Please design the link between a robot thumb's knuckle and its tip; 20 a year. Origin on the knuckle axis at mid-width; x to the tip, y to the back, z along the axis.

- Knuckle: a drum 10 mm across and 5 mm wide, recessed to 3.3 mm radius from +17° to −67°. The link bends by 50° and stops in that recess. An M3 bolt is the axle.
- Tip: 5 mm wide, on an M2 screw at x = 26. Its 2 mm stop pin, 5 mm ahead of that screw and reaching out to z = −5, must be caught when the tip is bent back 26°.
- Drive rod: a ball 5 mm wide on an M3 screw, centred at (−7, 11.2, 7.1), pushing with up to 72 N.
- Return spring: a 0.45 mm wire hook at (−9.5, 7.7, −4.5).
- Another rod occupies z = 3 to 5 beside knuckle and tip.

With a rod on the positive side, the link can only be a plate on the other: 2.5 mm of 7075, from z = −5.5 to −3, which leaves 0.5 mm beside the drum for a sleeve's flange.

The drive ball lies across the knuckle from this plate, so a pillar 5.6 mm in diameter rises 7.6 mm to carry it. Its root bends under 72 N × 10.1 mm; around the M3 thread that is 727 / 15.8 = 46 MPa.

A lug spanning 34° reaches into the drum's recess. The recess is 84° long, which leaves the 50° of travel. At the other end a nose, set at 26°, catches the tip's pin. The spring's eye is thinned to 2 mm for the hook.

Pillar and lug stand on the same face. The piece is therefore milled from that side on a carrier, which is then faced off.

The model, in build123d:

```python
"""Thumb proximal phalanx."""

import math
from build123d import *

THUMB_LENGTHS = (58, 26, 30.5)
THUMB_TIP_BACK = 26
THUMB_B_FAR = (-7, 11.2)
THUMB_SPRING_EYE = (-9.5, 7.7)  # from the knuckle axis: the return spring hooks in here
M2 = 2
M3 = 3
LINK = 2
TAPPED = 2.5
GAP = 0.5
FACE_PLAY = 0.1
DOWEL = 2
HUB = 2.8
DRUM_W = 5
CHEEK = DRUM_W / 2 + FACE_PLAY  # from mid-width; the pillar's top lies LINK beyond it
OUTER = CHEEK + LINK
LUG_HALF = 17
LUG_R = (3.8, 6)
STOP_PIN_X = 5
TAB_HOLE = 1.6


def polar(radius, angle, centre=(0, 0)):
    return centre[0] + radius * math.cos(math.radians(angle)), centre[1] + radius * math.sin(math.radians(angle))


def heading(a, b):
    return math.degrees(math.atan2(b[1] - a[1], b[0] - a[0]))


def belt(*circles):
    """The outline that a belt takes round circles (centre, radius), given anticlockwise."""
    pairs = list(zip(circles, circles[1:] + circles[:1]))
    normals = [heading(a, b) - math.degrees(math.acos((r - s) / math.dist(a, b))) for (a, r), (b, s) in pairs]
    with BuildSketch() as outline:
        with BuildLine():
            for ((a, r), (b, s)), normal, onward in zip(pairs, normals, normals[1:] + normals[:1]):
                Line(polar(r, normal, a), polar(s, normal, b))
                CenterArc(b, s, normal, (onward - normal) % 360)
        make_face()
    return outline.sketch


def shape(*corners, radius=0):
    """A polygon, with all its corners rounded if a radius is given."""
    area = sum(a[0] * b[1] - b[0] * a[1] for a, b in zip(corners, corners[1:] + corners[:1]))
    with BuildSketch() as outline:
        Polygon(*(corners if area > 0 else corners[::-1]), align=None)
        if radius:
            fillet(outline.vertices(), radius)
    return outline.sketch


def oblong(x0, x1, y0, y1, radius=0):
    return shape((x0, y0), (x1, y0), (x1, y1), (x0, y1), radius=radius)


def disc(radius, *centres):
    with BuildSketch() as outline:
        with Locations(*(centres or [(0, 0)])):
            Circle(radius)
    return outline.sketch


def sector(inner, outer, start, end, radius):
    """Part of a ring between two angles, with rounded corners."""
    with BuildSketch() as outline:
        with BuildLine():
            for r in (inner, outer):
                CenterArc((0, 0), r, start, end - start)
            for angle in (start, end):
                Line(polar(inner, angle), polar(outer, angle))
        make_face()
        fillet(outline.vertices(), radius)
    return outline.sketch


def slab(sketch, low, high, mode=Mode.ADD, on=Plane.XY):
    """Extrudes a sketch between two heights over a plane, into the piece being built."""
    extrude(on.offset(low) * sketch, amount=high - low, dir=on.z_dir, mode=mode)


def holes(d, *centres, low=-60, high=60, on=Plane.XY):
    slab(disc(d / 2, *centres), low, high, Mode.SUBTRACT, on)


def stop_lug(angle, face):
    slab(sector(*LUG_R, angle - LUG_HALF, angle + LUG_HALF, 0.6), -face, -0.6)


def stop_nose(joint, angle, low, thick=LINK):
    slab(Pos(*joint) * Rot(Z=angle) * oblong(-1, STOP_PIN_X + 1.2, DOWEL / 2, HUB + 0.2, 0.6), low, low + thick)


face, far = DRUM_W / 2 + GAP, (THUMB_LENGTHS[1], 0)
back = face + TAPPED
with BuildPart() as phalanx:
    slab(belt(((0, 0), 4.5), ((19, -2.5), 3), (far, 3)), -back, -face)
    slab(belt(((0, 0), 4.5), (THUMB_B_FAR, HUB)), -back, -face)
    slab(belt(((0, 0), 4.5), (THUMB_B_FAR, HUB), (THUMB_SPRING_EYE, 2.1)), -back, LINK - back)  # the eye is thinner, for the spring's hook
    slab(disc(HUB, THUMB_B_FAR), -face, OUTER)  # pillar for the drive rod's ball
    stop_lug(0, face)
    stop_nose(far, THUMB_TIP_BACK, -back, TAPPED)
    holes(M3, (0, 0), THUMB_B_FAR)
    holes(M2, far)
    holes(TAB_HOLE, THUMB_SPRING_EYE)

result = phalanx.part
```
